The service hatch on the truck's hood needs support from below, because the hood there is open. Design an arm that reaches back to it from the chassis bulkhead.

Datum: the bulkhead's upper rear edge, on the centreline. Its top is flat, 20 mm thick from rear to front, with two M6 threads at x ±18, 10 mm ahead of the edge. A tie plate of the mast stands against the bulkhead's front face and rises 106 mm above its top.

The hatch is screwed to four hexagon posts, each with an M4 stud 6 mm long at its foot. The posts stand in a 36 × 36 square on a plane that slopes down toward the tail at 22°. The middle of that square is 165 mm behind the datum and 17 mm below it.

Someone may lean on the hatch above the posts with 200 N; nearer its edges the hood takes the load. It must come off with hand tools. 120 a year, painted.

The two seats differ only by a 22° slope, so one bend in a flat strip joins them. I take 5 mm S235, 60 wide, laser-cut, with an inside radius of 5.

A hand on the hatch makes 200 N × 165 mm = 33 N m at the bulkhead's edge. The strip bears 33,000 / (60 × 5² / 6) = 132 MPa, under the 235 of this steel, and gives by about 2 mm.

The level part lies on the bulkhead with two 6.6 holes. The M6 screws stand only 10 ahead of the edge, so together they pull with 33,000 / 10 = 3.3 kN, which is easy for two M6.

The sloping part has four tapped M4 holes for the posts' studs, which need no nuts in a place that is hard to reach. The strip is 60 wide so that these holes, 36 apart, keep 12 to each side edge.

The model, in build123d:

```python
"""Hatch arm. x runs toward the truck's front, y up and z across (the brief's x); the brief's datum is at (860, 815, 0)."""

import math
from build123d import *

CUT = Mode.SUBTRACT
HATCH_T = 3
PAD_AT = (0, 686, 819)
PAD_SLOPE = 22
PAD_SCREWS, PAD_POST = [(x, y) for x in (-18, 18) for y in (-18, 18)], 20
BULKHEAD_Y = 860
BULKHEAD_T = 20
TOWER_Z = 815
MAST_FACE = BULKHEAD_Y + BULKHEAD_T
ARM_SCREWS = (-18, 18)


def sind(a):
    return math.sin(math.radians(a))


def cosd(a):
    return math.cos(math.radians(a))


def tand(a):
    return math.tan(math.radians(a))


def holes(points, d, start=-2, end=120, plane=Plane.XY):
    """Round holes along the plane's normal, in the part that is being built."""
    add([Solid.make_cylinder(d / 2, end - start, plane.offset(start)).moved(Location(plane.x_dir * u + plane.y_dir * v)) for u, v in points], mode=CUT)


def strip(path, t, start=(0, 0, 0)):
    """Section of a bent sheet. The path is its right-hand face, from start (x, y, heading); a positive angle turns left."""
    at, heading, right, left = Vector(*start[:2]), start[2], [], []
    side_of = lambda a: Vector(-sind(a), cosd(a))
    for r, a in path:
        if r:
            centre = at + side_of(heading) * math.copysign(r, a)
            ways = [side_of(heading + a * k / 2) for k in range(3)]
            line = [centre - w * math.copysign(r, a) for w in ways]
            right.append(Edge.make_three_point_arc(*line))
            left.append(Edge.make_three_point_arc(*[p + w * t for p, w in zip(line, ways)]))
            at, heading = line[-1], heading + a
        else:
            end = at + Vector(cosd(heading), sind(heading)) * a
            right.append(Edge.make_line(at, end))
            left.append(Edge.make_line(at + side_of(heading) * t, end + side_of(heading) * t))
            at = end
    first = Vector(*start[:2])
    face = Face(Wire([*right, Edge.make_line(at, at + side_of(heading) * t), *left, Edge.make_line(first, first + side_of(start[2]) * t)]))
    return face if face.normal_at().Z > 0 else -face


def slanted(origin, slope):
    """A plane that climbs toward the truck's front; here x runs across, y forward and z up."""
    return Plane(origin, x_dir=(1, 0, 0), z_dir=(0, -sind(slope), cosd(slope)))


PAD_PLANE = slanted(PAD_AT, PAD_SLOPE)
ARM_T = 5
ARM_SEAT = PAD_PLANE.offset(-HATCH_T - PAD_POST)
ARM_KNEE = ARM_SEAT.origin.Y + (TOWER_Z + ARM_T - ARM_SEAT.origin.Z) / tand(PAD_SLOPE)
ARM_STRIP = [(0, MAST_FACE - 1 - ARM_KNEE - 2 * ARM_T * tand(PAD_SLOPE / 2)), (2 * ARM_T, PAD_SLOPE), (0, (ARM_KNEE - ARM_SEAT.origin.Y) / cosd(PAD_SLOPE) + 30)], ARM_T, (MAST_FACE - 1, TOWER_Z + ARM_T, 180)

with BuildPart() as arm:
    extrude(strip(*ARM_STRIP), 30, both=True)
    holes([(BULKHEAD_Y + BULKHEAD_T / 2, x) for x in ARM_SCREWS], 6.6, -TOWER_Z - 10, 5 - TOWER_Z, Plane.XZ)
    holes(PAD_SCREWS, 4, -8, 1, Plane((ARM_SEAT.origin.Y, ARM_SEAT.origin.Z, 0), x_dir=(0, 0, 1), z_dir=(-sind(PAD_SLOPE), cosd(PAD_SLOPE), 0)))

result = arm.part
```
